This spring contact touches the minus pole of a 14500 cell in a robot car and also holds the 20 g cell in its open cradle, even upside down. From the circuit board's top face and the plane where the contact stands in its plastic holder, the pole is centred 8.2 mm up, is 9 mm across and lies 2.05 to 3.35 mm inboard depending on the cell's length; the holder offers a groove 6.4 mm wide and 0.3 mm thick from 1.3 to 5.5 mm up with a 4.8 mm wide well inboard of it, a 7 mm slot above them, and room to 15.3 mm up and 2.6 mm outboard. It should press with 5 to 12 N over that whole range and carry 2.3 A into a 1.5 mm plated hole in the 1.6 mm board, and 10,000 are needed a year.

The cell's length varies by 1.3 mm, so the spring must be soft and well preloaded. A straight leaf in this height would be too short. The strip therefore rises as a leg, folds over at the top and comes down again as a leaf, and both lengths flex.

It is stamped from 0.3 mm spring steel with a nickel finish. The rate is about 4 N/mm. A 50.3 mm cell pushes the leaf back 2.6 mm, for 10.6 N; the shortest gets 6.4 N and the longest 11.3 N.

The leaf is drawn as formed, free of the cell, with its crest 2.25 + 2.6 = 4.85 mm inboard. Formed to the shape in which that 50.3 mm cell holds it, with the crest 2.25 mm inboard, it would only touch that cell and would miss the shortest by 1.1 mm.

Only the fold's inboard bend is opened for this, until the leaf leans 27 degrees. Leg and fold so stay within the holder's room, 2.24 mm outboard and 15.17 mm up. The free crest is 6.25 mm up and sinks to about 5.4 mm as the cell pushes it back, still on the pole, whose lower edge is 3.7 mm up.

The fold is bent hardest: 11.3 N x 9.6 mm on a section of 6.4 x 0.3 mm is about 1,130 MPa. The strip widens from 4.4 mm to 6.4 mm toward it for that reason. This needs hardened strip and a fatigue test.

Barbs of 0.2 mm on each edge grip the holder's groove. A 1.2 mm tail passes through the board and stands 1.6 mm below it for soldering.

The part in build123d (millimetres):

```python
"""Cell contact, drawn as formed: the free leaf's crest lies at x = -4.85, and a 50.3 mm cell pushes it back to -2.25.

x runs outward from the leg's middle, z up from the board's top face.
"""

from collections import namedtuple
from math import cos, radians, sin
from build123d import *

UP = (Align.CENTER, Align.CENTER, Align.MIN)
SIDES = (-1, 1)  # left, right
CELL_L = 50.3
BAY_H = 15.3
BAY_FLOOR = 1.1
CONTACT_X, CONTACT_T, CONTACT_W, CONTACT_BEND_R = 27.4, 0.3, 6.4, 1.2
NECK_W, TAPER_Z = 4.4, (9, 12.5)  # leg and leaf widen toward the fold, which is bent most
TAIL_W = 1.2
TAIL_L = 3.2
SHANK_W = 6.4
SHANK_H = 3.6
BARB = 0.2  # on each edge of the shank
KNEE_Z, LEG_L, LEG_LEAN, TIP_L = 6, 7.2, 16, 1  # the tip meets the leg, as a stop, only beyond the longest cell
Leaf = namedtuple("Leaf", "crest_z slope press tip_bend")  # the free crest's height, the free leaf's lean, how far a 50.3 mm cell pushes it back, and the bend at its crest
MINUS_LEAF = Leaf(6.25, 27, 2.6, 45)  # holds the cell against the holder's stop at the plus end: 4 N/mm, 10.6 N; 6.4 N with a cell of 49.2 and 11.3 N with one of 50.5


def polar(radius, angle):
    return radius * cos(radians(angle)), radius * sin(radians(angle))


def block(width, depth, z0, z1, points=((0, 0),), angle=0, mode=Mode.ADD):
    """Adds upright boxes to the part in hand."""
    with Locations(*[Pos(x, y, z0) * Rot(Z=angle) for x, y in points]):
        Box(width, depth, z1 - z0, align=UP, mode=mode)


SHANK_Z = BAY_FLOOR + 0.2


def contact_bends(leaf):
    """Knee, the fold's two bends, and the crest."""
    return -LEG_LEAN, 90 + LEG_LEAN, 90 - leaf.slope, leaf.tip_bend


def contact_straights(leaf):
    """The five straight lengths from tail to tip; top and slant bring the free crest past the pole's place by the leaf's press."""
    r, tilt, slope = CONTACT_BEND_R + CONTACT_T / 2, radians(LEG_LEAN), radians(leaf.slope)
    fold_x = r - 2 * r * cos(tilt) + LEG_L * sin(tilt)
    fold_z = KNEE_Z + 2 * r * sin(tilt) + LEG_L * cos(tilt)
    slant = (fold_z - leaf.crest_z) / cos(slope)
    top = CONTACT_X + fold_x - slant * sin(slope) - r - CONTACT_T / 2 - CELL_L / 2 + leaf.press
    return TAIL_L + KNEE_Z, LEG_L, top, slant, TIP_L


def shank_half_outline():
    """Half widths by height: the tail, and the shank with its lead-in and barb."""
    top = SHANK_Z + SHANK_H
    return [(TAIL_W / 2, -TAIL_L), (TAIL_W / 2, SHANK_Z), (SHANK_W / 2 - 0.3, SHANK_Z), (SHANK_W / 2, SHANK_Z + 0.8), (SHANK_W / 2, top - 1.2),
            (SHANK_W / 2 + BARB, top), (NECK_W / 2, top)]


leaf = MINUS_LEAF

r = CONTACT_BEND_R + CONTACT_T / 2
with BuildPart() as contact:
    with BuildSketch(Plane.XZ):
        with BuildLine():
            ends = []
            for side in SIDES:  # the strip's two faces
                at, heading = Vector(-side * CONTACT_T / 2, -TAIL_L), 90
                start = at
                for length, bend in zip(contact_straights(leaf), (*contact_bends(leaf), 0)):
                    at = PolarLine(at, length, heading) @ 1
                    if bend:
                        at = JernArc(at, polar(1, heading), r - side * CONTACT_T / 2 * (1 if bend > 0 else -1), bend) @ 1
                        heading += bend
                ends.append((start, at))
            for a, b in zip(*ends):
                Line(a, b)
        make_face()
    extrude(amount=SHANK_W / 2 + BARB, both=True)
    with BuildSketch(Plane.YZ):
        half = [*shank_half_outline(), (NECK_W / 2, TAPER_Z[0]), (CONTACT_W / 2, TAPER_Z[1]), (CONTACT_W / 2, BAY_H + 1)]
        Polygon(*half, *[(-y, z) for y, z in reversed(half)], align=None)
    extrude(amount=5, both=True, mode=Mode.INTERSECT)
    block(5, SHANK_W + 1, SHANK_Z, KNEE_Z, [(-CONTACT_T / 2 - 2.5, s * (NECK_W + SHANK_W + 1) / 2) for s in SIDES], mode=Mode.SUBTRACT)  # the tip stays narrow

result = contact.part
```
